Pressed with a fingertip, this collar frees a 4 mm tube from the spring claws of a push-in fitting. Depths are measured inward from the outer face of the fixed ring it slides in.

- Fixed ring: ø5.95 bore to 2.5 mm, then a ø6.5 groove to 4.35 mm, then ø5.95 again to 4.7 mm.
- Claws: their bends meet a ø4.9 nose at 4.94 mm. Pushing it 0.5 mm deeper opens them.
- The tube, ø4, passes through the collar.
- The collar goes in from outside and must not fall out.
- Fitting body: ø8. At most 2.5 mm may stand beyond the fixed ring.
- Hand force only, many times over; oil mist.
- Make 20,000 a year.

Acetal slides on metal without grease, and bends and recovers, so one moulding can be both snap and slide. The bore is 4.2 mm, for the tube.

From the ø4.9 nose a cone widens over 2.1 mm to a ø6.35 catch. It leads the collar into the 5.95 mm bore, and the catch then springs out into the groove and holds by 0.2 mm a side. Four slits, 0.9 mm wide, run up to the flange, so the fingers are long enough to bend in unharmed.

The neck behind the catch is ø5.8 and 3.03 mm long: the fixed ring's 2.5 mm, the 0.5 mm stroke and 0.03 of play. The flange stops the stroke on the fixed ring.

The flange is an oval of 9.4 x 8 mm, 1.4 thick. It overhangs the round body by 0.7 mm at each end, where a fingertip finds it. Out, it stands 1.9 mm beyond the ring.

The model, in build123d:

```python
"""Release ring. The nose, which spreads the claws, is at z = 0."""

from build123d import *

EDGE = 0.3
FITTING_L = 11.1
TUBE_BORE = 4.2
CLAW_Z = 6.6
RING_NECK_L = 2.5
RING_FLANGE_T = 0.3
RING_FLANGE_GAP = 0.05
RELEASE_LONG, RELEASE_WIDE, RELEASE_T = 9.4, 8, 1.4
RELEASE_TRAVEL = 0.5  # the slit nose yields as far as the tube, and then lifts the claws clear of it
RELEASE_D, CATCH_D, NOSE_D, NOSE_L = 5.8, 6.35, 4.9, 2.1
NOSE_DIP = 0.09  # into the claw ring; the nose rests on the claws' bends
CATCH_PLAY = 0.03
SLITS, SLIT_W = 4, 0.9  # up to the flange, so that the fingers snap in unharmed
NOSE_Z = CLAW_Z - NOSE_DIP
RING_TOP = FITTING_L + RING_FLANGE_GAP + RING_FLANGE_T
CATCH_Z = RING_TOP - RING_NECK_L - NOSE_Z - CATCH_PLAY
FLANGE_Z = RING_TOP + RELEASE_TRAVEL - NOSE_Z
RELEASE_L = FLANGE_Z + RELEASE_T


def half_section(*points):
    """A closed outline of (radius, z), to revolve."""
    with BuildSketch(Plane.XZ) as sketch:
        Polygon(*points, align=None)
    return sketch.sketch


with BuildPart() as ring:
    with BuildSketch(Plane.XY.offset(FLANGE_Z)):
        Ellipse(RELEASE_LONG / 2, RELEASE_WIDE / 2)
    extrude(amount=RELEASE_T)
    fillet(ring.edges().group_by(Axis.Z)[-1], EDGE)
    revolve(half_section(
        (0, 0), (NOSE_D / 2, 0), (CATCH_D / 2, NOSE_L), (CATCH_D / 2, CATCH_Z), (RELEASE_D / 2, CATCH_Z), (RELEASE_D / 2, FLANGE_Z), (0, FLANGE_Z)), Axis.Z)
    with Locations((0, 0, RELEASE_L)):
        CounterSinkHole(TUBE_BORE / 2, TUBE_BORE / 2 + EDGE, counter_sink_angle=90)
    with BuildSketch():
        with PolarLocations(CATCH_D / 2, SLITS, 180 / SLITS):
            Rectangle(CATCH_D / 2, SLIT_W)
    extrude(amount=FLANGE_Z, mode=Mode.SUBTRACT)

result = ring.part
```
